Grease at up to 2.2 bar has to stay between a sleeve's 118.5 mm bore and a hub's 93 mm barrel, which turn together at -30 to 80 °C. Distances run outward from the ends of the sleeve's teeth. The hub rocks 0.5° about a point 12 mm inward of there and slides along its axis. Two steel washers, each 3 mm thick, belong to the part: one of 115 × 105 mm starts at 0, the other of 102 × 96 mm at 5 mm. The hub can push the larger washer outward with 16.2 kN, which the part must cushion against a retaining ring of 106 mm inside diameter at 11.3 mm. The ring's groove starts at 11.175 mm and must stay clear for fitting; the part enters through a 120 mm mouth. Yearly need: 3,000.

Nitrile rubber of 80 Shore A suits the grease and the temperatures. It is compression moulded and cured onto both washers, which hold the lips at their diameters.

The section is a U that opens toward the grease, so pressure pushes both lips on. Free, they measure 119.7 and 91.8 mm, which bends each by 0.6 mm. Rocking takes 15.4 × tan 0.5° = 0.13 mm of that at the inner lip. The outer lip still passes the 120 mm mouth untouched. The back, at 118.3 and 94 mm, touches neither wall.

A 1.5 mm slot separates the legs and leaves a web of about 2 mm, which flexes as the hub rocks. Behind the larger washer, 7.9 mm of solid rubber forms the cushion. The overall length of 10.875 mm stops 0.3 mm short of the ring groove.

CAD program (FreeCAD, mm):

```python
"""Seal."""

import FreeCAD as App
import Part
from FreeCAD import Vector

FACE_W = 20
BARREL_D = 93
HUB_GAP = 25.4 / 4
NOSE_L = 5
BAND_END = NOSE_L + FACE_W
SLEEVE_L = 99
LIP_L = 4
GROOVE_W = 4.15
SEAT_D = 118.5
END_FLOAT = 2
SHOULDER_Z = HUB_GAP / 2 + BAND_END + END_FLOAT
GROOVE_Z = SLEEVE_L / 2 - LIP_L - GROOVE_W
WASHER_T, INNER_WASHER_Z = 3, 5
OUTER_WASHER_OD, OUTER_WASHER_ID = 115, 105
INNER_WASHER_OD, INNER_WASHER_ID = 102, 96
SEAL_L = GROOVE_Z - SHOULDER_Z - 0.3  # leaves the ring groove clear
SQUEEZE, LIP_T, LIP_NOSE, LIP_SLOPE_L = 0.6, 1.3, 0.4, 2.5
OUTER_LIP_Z, INNER_LIP_Z = 0.5, 3
WRAP_T, LIP_ROOT_Z = 0.5, 2  # the rubber wraps round an edge of each washer
BACK_OD, BACK_ID = SEAT_D - 0.2, BARREL_D + 1
OUTER_LIP_R, INNER_LIP_R = SEAT_D / 2 + SQUEEZE, BARREL_D / 2 - SQUEEZE
SEAL_OUTSIDE = [(OUTER_LIP_R - LIP_NOSE, OUTER_LIP_Z), (OUTER_LIP_R, OUTER_LIP_Z + LIP_NOSE),
                (BACK_OD / 2, OUTER_LIP_Z + LIP_SLOPE_L), (BACK_OD / 2, SEAL_L),
                (BACK_ID / 2, SEAL_L), (BACK_ID / 2, INNER_LIP_Z + LIP_SLOPE_L),
                (INNER_LIP_R, INNER_LIP_Z + LIP_NOSE), (INNER_LIP_R + LIP_NOSE, INNER_LIP_Z)]

slot_r = (OUTER_WASHER_ID - INNER_WASHER_OD) / 4
slot_in, slot_out = [(d / 2, INNER_WASHER_Z + WASHER_T) for d in (INNER_WASHER_OD, OUTER_WASHER_ID)]
outer_root, inner_root = OUTER_WASHER_OD / 2 + WRAP_T, INNER_WASHER_ID / 2 + WRAP_T

# half section in the XZ plane, running round the seats of both washers
points = [slot_out, (OUTER_WASHER_ID / 2, WASHER_T), (OUTER_WASHER_OD / 2, WASHER_T),
          (OUTER_WASHER_OD / 2, LIP_ROOT_Z), (outer_root, LIP_ROOT_Z),
          (OUTER_LIP_R - LIP_T, OUTER_LIP_Z), *SEAL_OUTSIDE, (INNER_LIP_R + LIP_T, INNER_LIP_Z),
          (inner_root, INNER_WASHER_Z - WRAP_T), (inner_root, INNER_WASHER_Z),
          (INNER_WASHER_ID / 2, INNER_WASHER_Z),
          (INNER_WASHER_ID / 2, INNER_WASHER_Z + WASHER_T), slot_in]
outline = Part.makePolygon([Vector(r, 0, z) for r, z in points])
slot_top = Part.Arc(Vector(slot_in[0], 0, slot_in[1]),
                    Vector(slot_in[0] + slot_r, 0, slot_in[1] + slot_r),
                    Vector(slot_out[0], 0, slot_out[1])).toShape()
section = Part.Face(Part.Wire(outline.Edges + [slot_top]))
seal = section.revolve(Vector(0, 0, 0), Vector(0, 0, 1), 360)

result = seal
Part.show(result)
```
